- Seats a transformer coil against the steel clamps above and below it, four blocks at each end: 36,000 a year.
- Positions towards front or rear from the coil's centre: inner sleeve 66 to 68 mm, secondary winding 78 to 96, air duct to 106, barrier tube 106 to 107, primary winding 107 to 123.
- Sleeve and barrier stand 15 mm beyond the windings and must carry no load.
- The clamp's flat flange is 52 mm from the winding ends and spans 78 to 116 mm.
- Four lower blocks carry a coil of 28 kg at most, 69 N each, plus the steady squeeze of the tie rods. In a fault they keep both windings in place for 2 s.
- Windings reach 190 °C and see 10 kV impulses; the clamps are earthed.
- Air must still enter the ducts.

Both windings have to be held by one block, although a barrier tube stands up between them. So the block bridges the tube: a slot 16 mm deep clears its 15 mm by 1 mm.

The slot is 8 mm wide and sits 8 mm off centre. Most of it lies over the air duct, where there is nothing to support. The secondary keeps its full 18 mm of bearing, and the primary gets 13 mm.

The block is 50 mm long, from 71 to 121 mm out. That leaves 3 mm to the sleeve and spans the whole flat of the clamp. Its 52 mm height fills the gap and keeps the windings that far from the earthed clamps. Other earthed steel comes nearer: the core's yokes stand 20 mm from the winding ends, and the tie rods pass 11 mm from the primaries of the outer coils: 71 mm from the centre of the winding's rounded corner, less the corner's radius of 55 mm and the rod's of 5 mm. Over 11 mm the 10 kV impulse averages 0.9 kV/mm, and air breaks down at about 3 kV/mm. A width of 16 mm covers little of the duct openings.

Glass-polyester of class 220 insulates and stands 190 °C. Blocks are sawn from flat stock, and the slot is milled with a plain end mill. Varnish fixes them to the windings.

The model, in CadQuery:

```python
"""Coil block.

The origin is the middle of the face that lies on the windings, 96 mm out from the coil's centre.
y runs outward and z away from the windings, so a lower block is drawn upside down.
"""

import cadquery as cq

STANDING = (True, True, False)
STACK = 120
BOARD_T = 6  # a pair of wedges between the core and the sleeve
BLOCK_W, BLOCK_L, BLOCK_H, SLOT_W, SLOT_H = 16, 50, 52, 8, 16
SLEEVE_T = 2
DUCT = 10
LV_BUILD = 18
BARRIER_T = 1
BORE_Y = STACK / 2 + BOARD_T
LV_Y = BORE_Y + SLEEVE_T + DUCT
BARRIER_AT = LV_BUILD + DUCT  # this and HV_AT are measured from LV_Y, the inside of the secondary
HV_AT = BARRIER_AT + BARRIER_T
BLOCK_Y = LV_Y + LV_BUILD
SLOT_Y = LV_Y + HV_AT + 1 - SLOT_W / 2 - BLOCK_Y  # from the block's middle

block = cq.Workplane("XY").box(BLOCK_W, BLOCK_L, BLOCK_H, centered=STANDING)
# straddles the barrier and bears on both windings
slot = (
    cq.Workplane("XY")
    .box(BLOCK_W, SLOT_W, SLOT_H, centered=STANDING)
    .translate((0, SLOT_Y, 0))
)

result = block.cut(slot)
```
